- Carries a magnetic ring on the rear end of a motor shaft, for a position sensor.
- Datum: the shaft's end face; z rearward.
- Shaft: 49.8 mm outside, 37 mm bore, four M3 threads on a 43.5 mm circle at 45 degrees. Four flats, 46 mm across, run to its end at 0 and 90 degrees; the round is left only between them, over 45 degrees at each thread.
- Magnetic ring: 70 x 86 mm, 1.5 mm thick, bonded on, its front face at z = 6.5.
- In front: a fixed steel body with a 55 mm bore, ending at z = 2.
- Around: a fixed ring, 88 mm bore.
- Behind: the fixed sensor board, from z = 9.5. Its chip reaches forward to z = 8.6, 0.6 mm off the magnetic ring.
- Inside: another hub turns at its own speed. It is 65 mm across from z = 5.0 rearward; a 34.5 mm tube leads to it.
- Speed 2,020 rpm; no torque to carry. Dry. 2,500 a year.
- It comes off whenever the brake is changed, and must go back on centre.

The hub has to fill a stepped gap without touching anything, so it is a thin turned dish, 6061 from tube. Aluminium leaves the ring's magnetic field alone.

A 3 mm lip slides over the shaft with 0.04 mm of play and brings the ring back on centre each time. The lip is 53 mm outside, 1 mm clear of the steel body. The web starts at z = 3, again 1 mm clear.

Four M3 button screws sit on a 2.5 mm floor in a 50 mm well. Their heads end at z = 4.15, below the other hub.

That hub dips into a 67 mm recess with 1 mm of room around it and 0.5 mm below. Here the web is 1.5 mm thick; outside, the rim is a stiffer 3.5 mm.

The magnetic ring lies on the rim, centred by a collar 1 mm high, with 0.06 mm for the adhesive.

The model, in CadQuery:

```python
"""Motor encoder hub."""

import cadquery as cq

burr = 0.3
slip = 0.04
bond = 0.06
clearance = {3: 3.4, 4: 4.5, 5: 5.5, 6: 6.6}
drive_d = 49.8
drive_flats = 4
tail_bore_d, tail_pcd = 37, 43.5
motor_ring = (70, 86)
motor_hub_d, motor_hub_lip, motor_hub_floor, motor_hub_web, motor_hub_face, motor_hub_well_d, motor_hub_dish_d = 53, 3, 2.5, (3, 4.5), 6.5, 50, 67


def section(outside, inside):
    """Half section of a turned piece, with its chamfers."""
    corners = outside + inside[::-1]
    points = []
    for i, (d, z, *size) in enumerate(corners):
        corner = cq.Vector(d / 2, z, 0)
        if size:
            for near in (corners[i - 1], corners[(i + 1) % len(corners)]):
                along = (cq.Vector(near[0] / 2, near[1], 0) - corner).normalized()
                points.append(corner + along * size[0])
        else:
            points.append(corner)
    return cq.Workplane("XZ").polyline(points).close()


motor_hub_outside = [(motor_hub_d, -motor_hub_lip, burr), (motor_hub_d, motor_hub_web[0]), (motor_ring[1], motor_hub_web[0], burr), (motor_ring[1], motor_hub_face, burr),
                     (motor_ring[0] - bond, motor_hub_face), (motor_ring[0] - bond, motor_hub_face + 1, burr)]
motor_hub_pilot = [(drive_d + slip, -motor_hub_lip, burr), (drive_d + slip, 0), (tail_bore_d, 0, burr)]
motor_hub_inside = [(tail_bore_d, motor_hub_floor, burr), (motor_hub_well_d, motor_hub_floor), (motor_hub_well_d, motor_hub_web[1], burr), (motor_hub_dish_d, motor_hub_web[1]),
                    (motor_hub_dish_d, motor_hub_face + 1, burr)]

hub = (
    section(motor_hub_outside, motor_hub_pilot + motor_hub_inside)
    .revolve(360, (0, 0, 0), (0, 1, 0))
    .copyWorkplane(cq.Workplane("XY", origin=(0, 0, motor_hub_floor)))
    .polarArray(tail_pcd / 2, 180 / drive_flats, 360, drive_flats)
    .hole(clearance[3])
)

result = hub
```
